In a small 3D printer, hardened guide rods of 8 mm end at sheet-steel walls 1.5 to 2 mm thick. Something has to hold each rod's end square to its wall and keep it from sliding or turning.

- The wall has two 3.4 mm holes for M3 screws, 7.5 mm either side of the rod's axis.
- At four of the ten places the rod comes through an 8.4 mm hole in the wall to a holder behind it, and ends 7.5 mm beyond that holder. The screws come through the wall the same way.
- Some rods are pushed in from the open side after the holder is on its wall, and are locked last.
- A key can reach the holder only from the side, square to the line of the two screws.
- Load: 22 N across the rod. A carriage may also run against the holder along the rod: the bed with 44 N, and the beam, which a lead screw lifts at each end, with 120 N on each upright rod's holder.
- Room round the axis: 25 mm along the line of the screws, 20 mm across it, 8.5 mm along the rod.
- Ten in each printer, 200,000 a year.

At 200,000 a year a die-cast part beats anything cut from bar, so the holder is aluminium A380, cast with 1° of draft and a cored bore. The bore is then reamed to 8.05 mm, because a cast hole wouldn't hold the rod square, and gets a 0.4 mm chamfer to lead the rod in.

It is a block 22 x 14 mm and 8 mm high. The ends narrow to 6 mm, since only the screws' threads need metal there. Two M3 threads, 15 mm apart, go right through, so a screw can enter from either face: where the rod comes through the wall, the chamfered face lies against the wall. That leaves about 2 mm between thread and bore.

An M3 set screw at half height locks the rod. It comes in from the long side, where a key can reach it, through 3 mm of metal. The flat face takes the push of a carriage that runs against it, 120 N at most, and passes it straight to the wall.

The part in CadQuery (millimetres):

```python
"""Rod holder."""

import cadquery as cq

LEAD_IN = 0.4
HOLDER_L, HOLDER_W, HOLDER_H, HOLDER_BORE, HOLDER_PITCH = 22, 14, 8, 8.05, 15

HOLDER_SECTION = (
    cq.Sketch()
    .polygon([
        (4, -HOLDER_W / 2),
        (HOLDER_L / 2, -3),
        (HOLDER_L / 2, 3),
        (4, HOLDER_W / 2),
        (-4, HOLDER_W / 2),
        (-HOLDER_L / 2, 3),
        (-HOLDER_L / 2, -3),
        (-4, -HOLDER_W / 2),
        (4, -HOLDER_W / 2),
    ])
    .vertices(">Y or <Y")
    .fillet(1.5)
    .reset()
    .vertices(">X or <X")
    .fillet(2)
    .reset()
)

holder = (
    cq.Workplane("XY")
    .placeSketch(HOLDER_SECTION)
    .extrude(HOLDER_H, taper=1)
    .faces(">Z")
    .workplane(origin=(0, 0, HOLDER_H))
    .cskHole(HOLDER_BORE, HOLDER_BORE + 2 * LEAD_IN, 90)
    .rarray(HOLDER_PITCH, 1, 2, 1)
    .hole(3)
)

side_hole = (
    cq.Workplane("XZ", origin=(0, HOLDER_W / 2, HOLDER_H / 2))
    .circle(3 / 2)
    .extrude(HOLDER_W / 2)
)

result = holder.cut(side_hole)
```
